We need 1,000 lids a year for a bench-top pump controller that sheds 14 W without a fan in room air at 0 to 40 °C; the lid must be V-0 and bear 100 N on its roof. Taking x from the middle, y from the cable end and z up from the lid's rim, the lower shell is 254 x 254 mm with 3 mm walls, has side lips at x ±124 to ±125.4, y 12 to 230, that stand 2.2 mm above z 0, and has four posts with 4.2 mm screw holes that end at z 18, at x ±113, y 32 and 212. End plates 1.5 mm thick and 245 wide stand 4.3 mm inside each end and reach z 32.3, with ports and markings to be left visible over x ±113 up to z 23.2, while hot heat sinks fill x ±103, y 80 to 105, up to z 21.8.

The roof has to let heat out right above the sinks and still carry a load there. I mould it in V-0 ABS, 3 mm thick with 2° draft.

Two banks of 18 slots, 53 mm long, lie over the sinks. Each narrows from 2.6 mm inside to 2.3 mm outside, so the blades that form them pull free. Cross ribs 9 mm deep run in front of and behind the slots, with a third further back. They are 1.8 mm thick, thin enough to limit sink marks. The roof's inside is 11.2 mm above the sinks; I estimate under 8 mm of sag at 100 N, to be tested.

Four 15 mm bosses land on the posts and set the seam, with 2.8 mm pilots for 3.5 mm tapping screws. Rebates 2.5 mm deep clear the lips by 0.3 mm. Grooves with flared forks close on the end plates, and a window at each end leaves the ports open.

CAD program (FreeCAD, mm):

```python
"""Top shell."""

import math

import FreeCAD as App
import Part
from FreeCAD import Vector

CASE_W, CASE_D, SHELL_H, SEAM = 254, 254, 36, 0.8
SIDE_R, EDGE_R, DRAFT = 7, 2.5, 2
WINDOW_W, WINDOW_H = 231, 52
VENTS, VENT_PITCH, VENT_W, VENT_L, VENT_Y = 18, 6.2, 2.6, 53, 77
WALL = 3
ROOT_R = 0.8
RIB = 1.8
RIB_DRAFT = 0.5
SHUTOFF_DRAFT = 3
CROSS_RIB_H = 9
ROOF_RIB_YS = (44, 110, 165)
LIP_W, LIP_H, LIP_L, LIP_Y, PLAY = 1.4, 3, 218, 121, 0.3
TOWER_X, TOWER_YS, BOSS_D, BOSS_H, BOSS_PILOT = 113, (32, 212), 7, 15, 2.8
TOWERS = [(x, y) for y in TOWER_YS for x in (-TOWER_X, TOWER_X)]
ROOM_H = SHELL_H - WALL
PANEL_Y = 4.3
PANEL_H = 65.4
PANEL_T = 1.5
PANEL_BACK = PANEL_Y + PANEL_T
RIB_Y = PANEL_BACK + PLAY + RIB / 2
MOUTH_Y, MOUTH_W, MOUTH_H, MOUTH_ANGLE = 4.75, 4.7, 5, 20  # lead-in of the grooves
FORK_X = 117.5
FORK_L = 5
FORK_PLAY = 0.1
UPPER_FLARE = 1.5
FORK_SEAT = ROOM_H - (PANEL_H - SEAM) / 2
FORKS = [(x, y + PANEL_T / 2) for y in (PANEL_Y, CASE_D - PANEL_BACK) for x in (-FORK_X, FORK_X)]


def drafted_box(x, y, z, width, depth, height, taper):
    """A block centred on x, y that narrows away from z; it hangs down if its height is negative."""
    length = abs(height)
    w, d = width / 2, depth / 2
    inset = length * math.tan(math.radians(taper))
    block = Part.makeWedge(-w, 0, -d, inset - d, inset - w, w, length, d, d - inset, w - inset)
    turn = App.Rotation(Vector(1, 0, 0), 90 if height > 0 else -90)
    block.Placement = App.Placement(Vector(x, y, z), turn)
    return block


def end_edges(solid):
    """The edges round both end faces, but for the rim."""
    faces = sorted(solid.Faces, key=lambda face: face.CenterOfMass.y)
    return [edge for edge in faces[0].Edges + faces[-1].Edges if edge.CenterOfMass.z > 1]


def tub(inset=0):
    """A shell's drafted body, with its rim on z = 0; inset by the wall, its room."""
    height = SHELL_H - inset
    body = drafted_box(0, CASE_D / 2, 0, CASE_W - 2 * inset, CASE_D - 2 * inset, height, DRAFT)
    sides = [e for e in body.Edges if e.CenterOfMass.z > height - 0.01 and abs(e.CenterOfMass.x) > 1]
    body = body.makeFillet(SIDE_R - inset, sides)
    return body.makeFillet(ROOT_R if inset else EDGE_R, end_edges(body))


def forks(flare):
    """Narrow ribs across the grooves. Their slots close on the top edge of an end plate."""
    ribs = []
    for x, y in FORKS:
        rib = drafted_box(x, y, ROOM_H, RIB, FORK_L, -ROOM_H, RIB_DRAFT)
        slot = drafted_box(x, y, ROOM_H - FORK_SEAT, 2 * RIB, PANEL_T + FORK_PLAY, -ROOM_H, -flare)
        ribs.append(rib.cut(slot))
    return ribs


def cross_ribs(ys):
    """They stiffen a roof or floor from wall to wall."""
    body = tub(WALL / 2)
    return [drafted_box(0, y, ROOM_H, CASE_W, RIB, -CROSS_RIB_H, RIB_DRAFT).common(body) for y in ys]


def plain_shell(vent_y, flare):
    """What both shells share: walls, panel grooves, end windows and vents."""
    ribs = [drafted_box(0, y, ROOM_H, CASE_W, RIB, -ROOM_H, RIB_DRAFT) for y in (RIB_Y, CASE_D - RIB_Y)]
    room = sorted(tub(WALL).cut(ribs).Solids, key=lambda solid: solid.CenterOfMass.y)
    room[1] = room[1].makeFillet(ROOT_R, end_edges(room[1]))
    shell = tub().cut(room)
    shell = shell.fuse(forks(flare)).removeSplitter()

    mouth_l = CASE_W - 2 * (WALL + PLAY)
    shell = shell.cut([
        drafted_box(0, y, 0, mouth_l, MOUTH_W, MOUTH_H, MOUTH_ANGLE)
        for y in (MOUTH_Y, CASE_D - MOUTH_Y)
    ])

    window_h = (WINDOW_H - SEAM) / 2
    bottom = WINDOW_W / 2
    top = bottom - window_h * math.tan(math.radians(DRAFT))
    outline = Part.makePolygon([
        Vector(-bottom, 0, 0),
        Vector(bottom, 0, 0),
        Vector(top, 0, window_h),
        Vector(-top, 0, window_h),
        Vector(-bottom, 0, 0),
    ])
    shell = shell.cut(Part.Face(outline).extrude(Vector(0, CASE_D, 0)))

    bank_x = (VENTS + 1) * VENT_PITCH / 2
    vents = [
        drafted_box(x + (i - (VENTS - 1) / 2) * VENT_PITCH, vent_y, ROOM_H, VENT_W, VENT_L, WALL, SHUTOFF_DRAFT)
        for x in (-bank_x, bank_x)
        for i in range(VENTS)
    ]
    return shell.cut(vents).removeSplitter()


def roots(shell):
    """Where the round bosses meet the inside of the roof."""
    return [
        edge for edge in shell.Edges
        if isinstance(edge.Curve, Part.Circle) and abs(edge.CenterOfMass.z - ROOM_H) < 0.01
    ]


shell = plain_shell(VENT_Y, UPPER_FLARE)

# rebates for the lips
rebate_w = CASE_W - 2 * (WALL - LIP_W - PLAY)
shell = shell.cut(drafted_box(0, LIP_Y, 0, rebate_w, LIP_L + 2 * PLAY, LIP_H - SEAM + PLAY, DRAFT))

narrowing = BOSS_H * math.tan(math.radians(RIB_DRAFT))
bosses = [
    Part.makeCone(BOSS_D / 2, BOSS_D / 2 - narrowing, BOSS_H, Vector(x, y, ROOM_H), Vector(0, 0, -1))
    for x, y in TOWERS
]
shell = shell.fuse(bosses).removeSplitter()
shell = shell.makeFillet(ROOT_R, roots(shell))
shell = shell.fuse(cross_ribs(ROOF_RIB_YS)).removeSplitter()

pilots = [
    Part.makeCone(BOSS_PILOT / 2, BOSS_PILOT / 2 - narrowing, BOSS_H, Vector(x, y, ROOM_H - BOSS_H))
    for x, y in TOWERS
]
result = shell.cut(pilots)
Part.show(result)
```
